- Fixed body of a 200 mm motor-driven slide. Datum: middle of the mounting face; x along travel, z up.
- Carriage: 90 mm long and 49 wide, underside at z 12. It runs on rows of 4 mm balls at y ±25, z 22. A 0.8 mm wire beside each row reaches y ±27.95.
- The carriage enters from one end with its balls loaded.
- Machine frame: M8 bolts from below at x ±50 and ±150, y ±30, entering 8 to 10 mm.
- End pieces at x ±215: screws at y ±30, z 7 and 28.5 (M4 at -x, M5 at +x); 4 mm pins at y ±12, z 5.5.
- Side covers: inner faces 69 mm apart from z 14 up; M3 screws at x ±195, z 19.5.
- Load: 1,400 N up on one row and down on the other.
- Dry chips and dust. 1,000 a year.

The balls run directly in the walls, so the whole body is 100Cr6: a drawn channel, milled, with its tracks induction-hardened, then nickel-plated. The tracks are ground last, through the plating, which would flake under the balls.

The channel is 51 mm wide over an 11 mm floor, which leaves 1 mm beside and under the carriage. At 45° contact, 1,400 N on a row also pushes its wall outward by 1,400 N, 11 mm above the floor. On the row loaded upward, the 1,400 N up acts 5 mm inside the wall's middle and bends it the same way. The 9 mm wall there sees 1,400 × (11 + 5) / (90 × 9² / 6) + 1,400 / (90 × 9) = 20 MPa at its root.

Each track is a Gothic arch of 2.1 mm radius, with a relief 1.4 mm wide that clears the wire by 0.25 mm at its bottom. The mouths flare by 0.3 mm to take the loaded carriage.

The M8 holes are drilled 13 mm deep, which would pierce the floor, so they stand under the walls. The underside is relieved by 0.5 mm over its middle 24 mm and seats on two strips.

The model, in build123d:

```python
"""Base. Steel channel with a ball track in each wall. Origin: the middle of the underside."""

import math
from build123d import *

PITCH = {2: 0.4, 2.5: 0.45, 3: 0.5, 4: 0.7, 5: 0.8, 8: 1.25}
MOUTH = 0.3  # chamfer at small holes
BASE_L, BASE_W, BASE_EDGE = 430, 73, 0.8
BASE_END = BASE_L / 2
LEDGE_Z = 10  # the sides slope in from here, under the side covers
BASE_H, FLOOR, CHANNEL_W, WALL_W, ROOT_R = 33, 11, 51, 69, 1
RELIEF_W, RELIEF_H = 24, 0.5  # leaves two seating strips underneath
MOUNT_HOLES = [(x, y) for x in (-150, -50, 50, 150) for y in (-30, 30)]  # M8, blind, under the walls
MOUNT_TAP = 11  # takes 8 to 10 of bolt
END_HOLES = [(y, z) for y in (-30, 30) for z in (7, 28.5)]
END_THREADS, END_TAP = {-1: 4, 1: 5}, 12  # M4 for the front cover, M5 for the bearing housing
DOWELS = [(-12, 5.5), (12, 5.5)]
DOWEL_D = 4
DOWEL_IN = 7
SIDE_SCREW_X, SIDE_SCREW_Z, SIDE_TAP = 195, 19.5, 5.5
BALL_D, TRACK_Y, TRACK_Z = 4, 25, 22  # the balls are graded in steps of 0.002, and chosen 0.002 to 0.004 over the measured tracks for preload
ARCH_R, CONTACT_ANGLE = 2.1, 45  # Gothic arch: each ball touches at four points
WIRE_WAY_W, WIRE_WAY_REACH = 1.4, 3.2  # relief at the apex of the arch, with room for the retaining wire and the tongues of the carriage's ball-return caps
RUN_IN = 0.3
BASE_RUN_IN_L = 2  # length of the flare at the tracks' mouths, which takes the loaded carriage
UNDER = (Align.CENTER, Align.CENTER, Align.MAX)
SIDES = (-1, 1)


def across(x, way=1):
    """The plane across the travel at x, facing that way; its coordinates are (way * y, z)."""
    return Plane(origin=(x, 0, 0), x_dir=(0, way, 0), z_dir=(way, 0, 0))


def drilled(d, depth, mouth=0.0):
    """A hole down from each current location, with a chamfered mouth."""
    Cylinder(d / 2, depth, align=UNDER, mode=Mode.SUBTRACT)
    if mouth:
        Cone(d / 2, d / 2 + mouth, mouth, align=UNDER, mode=Mode.SUBTRACT)


def tap_drill(d):
    return round(20 * (d - PITCH[d])) / 20


def drill_depth(d, depth):
    return depth + 1.6 * PITCH[d]


def tapped(d, depth, mouth=0.0):
    """A blind metric thread down from each current location."""
    drilled(d, depth, mouth)
    drilled(tap_drill(d), drill_depth(d, depth))


def arch_centre(out, up):
    """The centre of the flank that a ball touches on that quarter, from the ball's centre."""
    shift, angle = ARCH_R - BALL_D / 2, math.radians(CONTACT_ANGLE)
    return -out * shift * math.cos(angle), -up * shift * math.sin(angle)


def track_section(gutter_w, gutter_reach):
    """The two facing arches round a loaded ball."""
    with BuildSketch() as track:
        for k, centre in enumerate(arch_centre(out, up) for out in SIDES for up in SIDES):
            with Locations(centre):
                Circle(ARCH_R, mode=Mode.INTERSECT if k else Mode.ADD)
        Rectangle(2 * gutter_reach, gutter_w)
    return Pos(TRACK_Y, TRACK_Z) * track.sketch


def flare(*cones):
    """A track's mouth as (radius about the balls' line, depth from the end face), from cones of (relief, length); the last runs out under the balls."""
    profile, depth = [], 0
    for relief, length in cones:
        profile.append((BALL_D / 2 + relief, depth))
        depth += length
    return [*profile, (BALL_D / 2 - relief / 4, depth + length / 4)]


BASE_FLARE = flare((RUN_IN, BASE_RUN_IN_L))


def track_mouth(profile):
    """What a flare takes away, below z = 0."""
    with BuildPart() as mouth:
        with BuildSketch(Plane.XZ):
            Polygon((0, -profile[-1][1]), *[(r, -depth) for r, depth in profile[::-1]], (0, 0), align=None)
        revolve(axis=Axis.Z)
    return mouth.part


def track_ends(half_length):
    return [across(end * half_length, end).location * Location((side * TRACK_Y, TRACK_Z), 90 + 90 * side) for end in SIDES for side in SIDES]


def side_screw_places(y):
    return [Location((end * SIDE_SCREW_X, side * y, SIDE_SCREW_Z), (-90 * side, 0, 0)) for side in SIDES for end in SIDES]


slope = (BASE_W - WALL_W) / 2
with BuildPart() as base:
    with BuildSketch(across(0)) as section:
        Polygon((0, RELIEF_H), (RELIEF_W / 2, RELIEF_H), (RELIEF_W / 2, 0), (BASE_W / 2 - BASE_EDGE, 0), (BASE_W / 2, BASE_EDGE), (BASE_W / 2, LEDGE_Z),
                (WALL_W / 2, LEDGE_Z + slope), (WALL_W / 2, BASE_H), (CHANNEL_W / 2, BASE_H), (CHANNEL_W / 2, FLOOR), (0, FLOOR), align=None)
        fillet(section.vertices().sort_by_distance((CHANNEL_W / 2, FLOOR))[0], ROOT_R)
        add(track_section(WIRE_WAY_W, WIRE_WAY_REACH), mode=Mode.SUBTRACT)
        mirror(about=Plane.YZ)
    extrude(amount=BASE_END, both=True)
    with Locations(*track_ends(BASE_END)):
        add(track_mouth(BASE_FLARE), mode=Mode.SUBTRACT)
    with Locations(Rot(180, 0, 0)), Locations(*MOUNT_HOLES):
        tapped(8, MOUNT_TAP)
    for way, d in END_THREADS.items():
        with Locations(across(way * BASE_END, way)):
            with Locations(*END_HOLES):
                tapped(d, END_TAP)
            with Locations(*DOWELS):
                drilled(DOWEL_D, DOWEL_IN, MOUTH)
    with Locations(*side_screw_places(WALL_W / 2)):
        tapped(3, SIDE_TAP)

result = base.part
```
